Under the lower chest bar of a standing lift hangs a bracket that an actuator pushes and from which a link pulls up the seat. Measure along the bar from its front pivot, and up from the pivot's line.

The bar's underside is at −10. It has holes for countersunk M8 × 35 screws at 137 and 234 mm, and is 20 thick. The actuator's eye, 20 mm in diameter and 19.6 wide, sits on a 10 mm pin at 153, −45. The link's eye, 34 mm in diameter and 19.6 wide over its bosses, sits on a 10 mm pin at 214, −46.

Push and pull each reach 4.5 kN. During the lift the actuator's rod, coming from below and ahead, goes from 65° to 19° to the bar. The link leaves rearward at 29° below the bar and ends just past square to it. 500 pieces a year.

Both eyes are 19.6 wide, so one slot of 20 mm serves them. It runs right through from front to rear, because rod and link swing far along the bar. The slot's floor is at −27.5, which clears the 34 mm eye by 1.5 mm.

The block is 30 wide, so each wall is 5 mm. Under 4.5 kN the pins press on the walls with 45 MPa, which 6061-T6 takes easily. The metal lies where the forces go: 10 mm above the actuator's pin, which pushes up, and about as much behind the link's pin.

Two feet meet the bar at the screws. The M8 threads are cut straight into them, and 15 mm of each screw engages, nearly twice its diameter. Between the feet the block is cut away to save mass.

I mill it from solid, in three set-ups. That keeps both pin holes square to the slot, and at this number a casting tool would not pay.

CAD program (build123d, mm):

```python
"""Cradle."""

import math
from build123d import *

PIN_D = 10
ROD_PIN, LINK_PIN, CRADLE_SCREWS = (153, -45), (214, -46), (137, 234)  # along and above the lower bar
CLEVIS_W = 30
CLEVIS_GAP = 20
CRADLE_FLOOR = -27.5
CRADLE = [(125, -10), (124, -29, 5), (140, -54, 10), (186, -60, 60), (223, -60, 12), (245, -33, 5), (245, -10), (225, -10), (209, -35, 6), (153, -30, 6), (148, -10)]


def outline(corners):
    points, runs = [Vector(*c[:2]) for c in corners], []
    for k, (p, c) in enumerate(zip(points, corners)):
        a, b = (points[k - 1] - p).normalized(), (points[(k + 1) % len(points)] - p).normalized()
        half, r = math.radians(a.get_angle(b)) / 2, c[2] if len(c) > 2 else 0
        runs.append((p + a * (r / math.tan(half)), p + (a + b).normalized() * (r / math.sin(half) - r), p + b * (r / math.tan(half))) if r else (p,))
    edges = []
    for before, run in zip([runs[-1], *runs], runs):
        if (before[-1] - run[0]).length > 1e-6:
            edges.append(Edge.make_line(before[-1], run[0]))
        if len(run) > 1:
            edges.append(Edge.make_three_point_arc(*run))
    face = Face(Wire(edges))
    return face if face.normal_at().Z > 0 else -face


def rod(start, way, d, length):
    return Solid.make_cylinder(d / 2, length, Plane(Vector(start), z_dir=Vector(way)))


def cut(*tools):
    if tools:
        add(list(tools), mode=Mode.SUBTRACT)


def holes(places, d):
    """Round holes in the sketch that is open."""
    add([Pos(*p) * Face(Wire.make_circle(d / 2)) for p in places], mode=Mode.SUBTRACT)


with BuildPart() as cradle:
    with BuildSketch(Plane.XZ):
        add(outline(CRADLE))
        holes([ROD_PIN, LINK_PIN], PIN_D)
    extrude(amount=CLEVIS_W / 2, both=True)
    with Locations((ROD_PIN[0], 0, CRADLE_FLOOR)):
        Box(300, CLEVIS_GAP, 50, align=(Align.CENTER, Align.CENTER, Align.MAX), mode=Mode.SUBTRACT)
    cut(*(rod((x, 0, 0), (0, 0, -1), 8, -CRADLE_FLOOR + 1) for x in CRADLE_SCREWS))

result = cradle.part
```
